A crank in a robot's calf pulls the ankle's rod with up to 5.8 kN, and this piece holds the crank pin on the rod's far side so that the pin is not left cantilevered. From the crank's axis, on the face where the piece seats, it takes an 8 mm journal at (0, 0) that runs on through it into a bush, an 8 mm crank pin at (0, -22) that reaches 4 mm in, and two M4 screws at (±5.5, 9.5) that go on into the drive. It turns inside a bore of 30.5 mm radius with a fixed wall 5 mm from the seating face; 600 are needed a year, in a dry enclosed space. The rod's eyes lie 14.5 mm out of line over its 186 mm, so when the crank pushes, the 15 mm flange of the rod's bush bears on the seating face round the crank pin, and thrusts the piece toward that wall with up to 0.45 kN.

With the pin held at both ends, this side carries half the pull, 2.9 kN. On 8 mm of pin over 4 mm of depth that is 91 MPa, well within 7075-T6. The flange's thrust loads the piece harder: 0.45 kN at 22 mm from the journal is 9.9 N m, and on the 12.9 mm of width that the journal's hole leaves, 4.5 mm thick, it bends with about 230 MPa, under half the yield strength of some 500 MPa.

The wall allows 5 mm, so the piece is 4.5 mm thick and runs 0.5 mm clear. The flange's thrust takes up part of that gap: held by the screws alone, the free end would give nearly all of it, and the crank pin, which keeps that end from tilting, about halves this. Nothing may stand proud, so the two screws are countersunk. Their cones use about half the thickness.

The outline wraps the holes tightly: 8 mm of radius at the crank pin, which leaves 4 mm of metal round it and reaches 30 mm from the axis, 0.5 mm inside the bore. The screw end keeps 1.5 mm outside the cones.

Pin and journal locate it, in plain 8 mm holes that slide over the ground pins. The screws only clamp, through clearance holes. It is a flat milled profile, symmetrical, so the same piece serves both legs.

CAD program (CadQuery, mm):

```python
"""Ankle pin cap."""

import math
import cadquery as cq

CLEAR = {2: 2.4, 2.5: 2.9, 3: 3.4, 4: 4.5, 5: 5.5, 6: 6.6}
CONE = 2.24  # head of ISO 10642, in diameters
ANKLE_OUT_SCREWS = (22, 6, 4)
ANKLE_CRANK = 22

eye, pin, journal, cheek = 8, 8, 8, 4.5


def sin(degrees):
    return math.sin(math.radians(degrees))


def cos(degrees):
    return math.cos(math.radians(degrees))


def circle_of(d, count, start=0, x=0, y=0):
    return [(x + d / 2 * cos(start + 360 * k / count), y + d / 2 * sin(start + 360 * k / count)) for k in range(count)]


def tie_holes():
    """The two output screws that pass through both cheeks of a crank."""
    return [(x, y) for x, y in circle_of(*ANKLE_OUT_SCREWS[:2]) if y > 1]


m = ANKLE_OUT_SCREWS[2]
r = CONE * m / 2 + 1.5
x, y = tie_holes()[0]

# direction from the circle centres to the tangent points of the right flank
t = math.degrees(math.atan2(y + ANKLE_CRANK, x) - math.acos((eye - r) / math.hypot(x, y + ANKLE_CRANK)))
middle = (t + 90) / 2

cap = (
    cq.Workplane("XY")
    .moveTo(eye * cos(t), -ANKLE_CRANK + eye * sin(t))
    .lineTo(x + r * cos(t), y + r * sin(t))
    .threePointArc((x + r * cos(middle), y + r * sin(middle)), (x, y + r))
    .lineTo(-x, y + r)
    .threePointArc((-x - r * cos(middle), y + r * sin(middle)), (-x - r * cos(t), y + r * sin(t)))
    .lineTo(-eye * cos(t), -ANKLE_CRANK + eye * sin(t))
    .threePointArc((0, -ANKLE_CRANK - eye), (eye * cos(t), -ANKLE_CRANK + eye * sin(t)))
    .close()
    .extrude(cheek)
)
cap = cap.faces(">Z").workplane(origin=(0, 0, cheek)).pushPoints([(0, -ANKLE_CRANK)]).hole(pin)
cap = cap.faces(">Z").workplane(origin=(0, 0, cheek)).pushPoints([(0, 0)]).hole(journal)
cap = cap.faces(">Z").workplane(origin=(0, 0, cheek)).pushPoints(tie_holes()).cskHole(CLEAR[m], CONE * m, 90)

result = cap
```
